Behind a chair's main back board goes a second board, which carries the padding seen from behind. Measure from the main board's rear face, on the centre line at the waist. That face curves about a level axis 500 mm behind it, for 9.5 degrees above and below the waist, and is flat beyond. The front cushion's half-width is 244 mm at 335 below the waist, 235 at the waist and 242 at 225 above; it ends 321 above. Between the boards lie a 4 mm steel plate and, round the edge, two cover hems of 2.1 mm each. A 60 mm wide bar runs from 4 to 16 mm behind the datum, from 102 to 303 below the waist. Four 14 mm screw heads reach 8.4 mm back, 56 either side, 111 and 213 below. The main board has six 8 mm holes for push clips, 195 either side, at 280 below, 0 and 265 above. 20,000 a year.

It carries only padding, so 6 mm plywood is enough. It bends in one direction only, so the veneers can be glued in a heated form, then trimmed and drilled. It lies 5 mm behind the main board, which leaves room for the 4 mm plate and for the two hems, 4.2 mm together.

The outline follows the front cushion's sides, ends 8 mm lower at the top, and sags 7 mm in the middle of its lower edge. The bar is thicker than the gap, so it passes through a window of 74 × 220 mm with 7 mm free on each side. Four 18 mm holes clear the screw heads.

Six 8 mm holes line up with those in the main board. Barbed clips go into this board before its padding, which hides their heads, and then push into the main board to hold the panel.

CAD program (CadQuery, mm):

```python
"""Rear board."""

import math
import cadquery as cq

BOARD_T = 12
BACK_FOLD = 9.5
BACK_KNEE = 500
BACK_SIDE = [(244, -240, 1500), (234, 0, 900), (242, 225, 1200)]
BACK_FOOT, BACK_HEAD, BACK_SAG = (244, -335), (241, 313), 8  # half width and height of the corners
REAR_CORNER = 10
REAR_GAP = 5
REAR_T = 6
BAR_WINDOW = (74, 220, -195)
BACK_PLATE_Z = -162
BACK_PITCH = (112, 104)
BACK_HEAD_HOLE = 18
BACK_BOLTS = [(s * BACK_PITCH[0] / 2, BACK_PLATE_Z + k * BACK_PITCH[1] / 2 * math.cos(math.radians(BACK_FOLD))) for s in (-1, 1) for k in (-1, 1)]
CLIP_SPOTS, CLIP_D = [(x, z) for x in (-195, 195) for z in (-280, 0, 265)], 8


def rounded(corners):
    """A polygon through (x, y, corner radius)."""
    points = [(x, y) for x, y, _ in corners]
    shape = cq.Sketch().polygon(points + points[:1])
    for x, y, radius in corners:
        shape = shape.vertices(cq.selectors.NearestToPointSelector((x, y, 0))).fillet(radius).reset()
    return shape


def on_back(x, z):
    """A workplane on the curved back, its z axis pointing forward, square to the boards."""
    limit = math.sin(math.radians(BACK_FOLD))
    slope = math.asin(max(-limit, min(limit, z / BACK_KNEE)))
    y = (BACK_KNEE - z * math.sin(slope)) / math.cos(slope) - BACK_KNEE
    return cq.Workplane(cq.Plane(origin=(x, y, z), xDir=(1, 0, 0), normal=(0, math.cos(slope), math.sin(slope))))


def layer(rear, front):
    """All that lies between two depths of the back."""
    c, s = math.cos(math.radians(BACK_FOLD)), math.sin(math.radians(BACK_FOLD))
    (rear_y, rear_z), (front_y, front_z) = [
        ((BACK_KNEE + depth) * c - BACK_KNEE, (BACK_KNEE + depth) * s) for depth in (rear, front)
    ]
    dy, dz = -320 * s, 320 * c
    return (
        cq.Workplane("YZ")
        .moveTo(rear_y + dy, -rear_z - dz)
        .lineTo(rear_y, -rear_z)
        .threePointArc((rear, 0), (rear_y, rear_z))
        .lineTo(rear_y + dy, rear_z + dz)
        .lineTo(front_y + dy, front_z + dz)
        .lineTo(front_y, front_z)
        .threePointArc((front, 0), (front_y, -front_z))
        .lineTo(front_y + dy, -front_z - dz)
        .close()
        .extrude(300, both=True)
    )


def back_corners():
    """The outline of the rear panel, as (x, z, corner radius)."""
    side = [(*BACK_FOOT, REAR_CORNER), *BACK_SIDE, (*BACK_HEAD, REAR_CORNER)]
    middle = [(0, BACK_FOOT[1] - BACK_SAG, 2000)]
    return middle + side + [(-x, z, r) for x, z, r in side[::-1]]


outline = cq.Workplane("XZ").placeSketch(rounded(back_corners())).extrude(200, both=True)
window = (
    cq.Workplane("XY")
    .box(BAR_WINDOW[0], 400, BAR_WINDOW[1])
    .edges("|Y")
    .fillet(12)
    .translate((0, 0, BAR_WINDOW[2]))
)

board = layer(-REAR_GAP - REAR_T, -REAR_GAP).intersect(outline).cut(window)
for x, z in CLIP_SPOTS:
    board = board.cut(on_back(x, z).circle(CLIP_D / 2).extrude(2 * BOARD_T, both=True))
for x, z in BACK_BOLTS:  # clears the screws' heads
    board = board.cut(on_back(x, z).circle(BACK_HEAD_HOLE / 2).extrude(2 * BOARD_T, both=True))

result = board
```
